A mobile robot's control gear, about 14 kg, needs a mounting panel; 60 a year. It is screwed to a wall with M4 threads at x = ±100 and ±300, in rows at y = 0 (the datum) and 535 mm. Cable openings leave y = −28 to 567 free. It enters through an opening 860 wide.

Each case takes two M4 screws, 7 mm beyond its top and bottom. Ten drives, 150 high, stand at y = 130, from x = −360 at 80 pitch. At y = 400 stand cases at x = −312, −178, −120, 70, 122, 190, 262, 325 and 385, with heights 120, 110, 100, 100, 100, 125, 70, 70 and 90. A terminal rail has M4 screws at x = 0 and ±335, y = 270. A circuit board centred at x = −27, y = 400 needs six M3 supports at 0 and ±60 by ±45. Screws go in from the front only, in filtered air.

Front-only access rules out loose nuts, and sheet is too thin for good M4 threads. I press 41 M4 clinch nuts into the back, and six threaded standoffs for the board. The nuts and the screw ends need space behind, so the panel can't lie flat on the wall; the standoffs are flush there.

Four bends make a shallow hat section. Its face stands 26 mm off the wall, clear of nuts and screw ends, and the bends stiffen it across its width. The two feet carry eight 5.5 mm holes for the wall screws.

The panel is 830 mm wide, so it passes the 860 mm opening with all its gear on. It runs from y = −14 to 549, between the cable openings.

The sheet is 2.5 mm DX51D, laser cut and bent. Its zinc is protection enough in filtered air, so it needs no paint.

The model, in CadQuery:

```python
"""Control panel. Here y is the brief's x, and z is the brief's y plus 500; the wall's face is at x = 316.5, and the gear stands toward +x."""

import cadquery as cq

TOWER_X = 315
SKIN = 1.5
POST = 30
TOP_Z = 1050
CABINET_RAIL_Z = (500, TOP_Z - POST / 2)
WALL_SCREW_Y = (-300, -100, 100, 300)
PANEL_X, PANEL_T, PANEL_Y = 345, 2.5, 415
GEAR = {
    "Servo drive": ((48, 150, 110), [(-360 + 80 * k, 630) for k in range(10)]),
    "Computer": ((190, 120, 60), [(-312, 900)]),
    "Motion controller": ((60, 110, 90), [(-178, 900)]),
    "Router": ((40, 100, 80), [(-120, 900)]),
    "Safety controller": ((45, 100, 110), [(70, 900)]),
    "Safety relay": ((45, 100, 110), [(122, 900)]),
    "Converter": ((55, 125, 115), [(190, 900)]),
    "Contactor": ((55, 70, 70), [(262, 900), (325, 900)]),
    "Fuse holder": ((36, 90, 45), [(385, 900)]),
}
STRIP_Z = 770
STRIP_SCREWS = (-335, 0, 335)
BOARD_AT = (-27, 900)
BOARD_HOLES = [(x, y) for x in (-60, 0, 60) for y in (-45, 45)]

CLEAR = {3: 3.4, 4: 4.5, 5: 5.5, 6: 6.6, 8: 9, 10: 11}
CLINCH = {4: (5.4, 7.9, 2), 6: (8.7, 11, 4)}  # hole, body, height


def tower_screws():
    return [(y, z) for y in WALL_SCREW_Y for z in CABINET_RAIL_Z]


def gear_screws(name):
    (_, high, _), places = GEAR[name]
    return [(y, z + s * (high / 2 + 7)) for y, z in places for s in (-1, 1)]


def panel_nuts():
    return [p for name in GEAR for p in gear_screws(name)] + [(y, STRIP_Z) for y in STRIP_SCREWS]


foot, (low, high) = TOWER_X + SKIN, CABINET_RAIL_Z
back = PANEL_X - PANEL_T

# The bends' corners as (x, z), on the wall's side and on the gear's side of the sheet
wall_side = [(foot, high - 24), (back, high - 24), (back, low + 24), (foot, low + 24)]
gear_side = [
    (foot + PANEL_T, low + 24 - PANEL_T),
    (PANEL_X, low + 24 - PANEL_T),
    (PANEL_X, high - 24 + PANEL_T),
    (foot + PANEL_T, high - 24 + PANEL_T),
]
part = (
    cq.Workplane("XZ")
    .polyline(
        [(foot, high + 14), *wall_side, (foot, low - 14)]
        + [(foot + PANEL_T, low - 14), *gear_side, (foot + PANEL_T, high + 14)]
    )
    .close()
    .extrude(PANEL_Y, both=True)
)

# Each bend's inside radius is the sheet's thickness
inside = [wall_side[1], wall_side[2], gear_side[0], gear_side[3]]
for x, z in wall_side + gear_side:
    radius = PANEL_T if (x, z) in inside else 2 * PANEL_T
    part = part.edges(cq.selectors.NearestToPointSelector((x, 0, z))).fillet(radius)

wall_holes = (
    cq.Workplane("YZ", origin=(foot, 0, 0))
    .pushPoints(tower_screws())
    .circle(CLEAR[5] / 2)
    .extrude(PANEL_T)
)
nut_holes = (
    cq.Workplane("YZ", origin=(back, 0, 0))
    .pushPoints(panel_nuts())
    .circle(CLINCH[4][0] / 2)
    .extrude(PANEL_T)
)
board_holes = (
    cq.Workplane("YZ", origin=(back, *BOARD_AT))
    .pushPoints(BOARD_HOLES)
    .circle(4.2 / 2)
    .extrude(PANEL_T)
)

result = part.cut(wall_holes).cut(nut_holes).cut(board_holes)
```
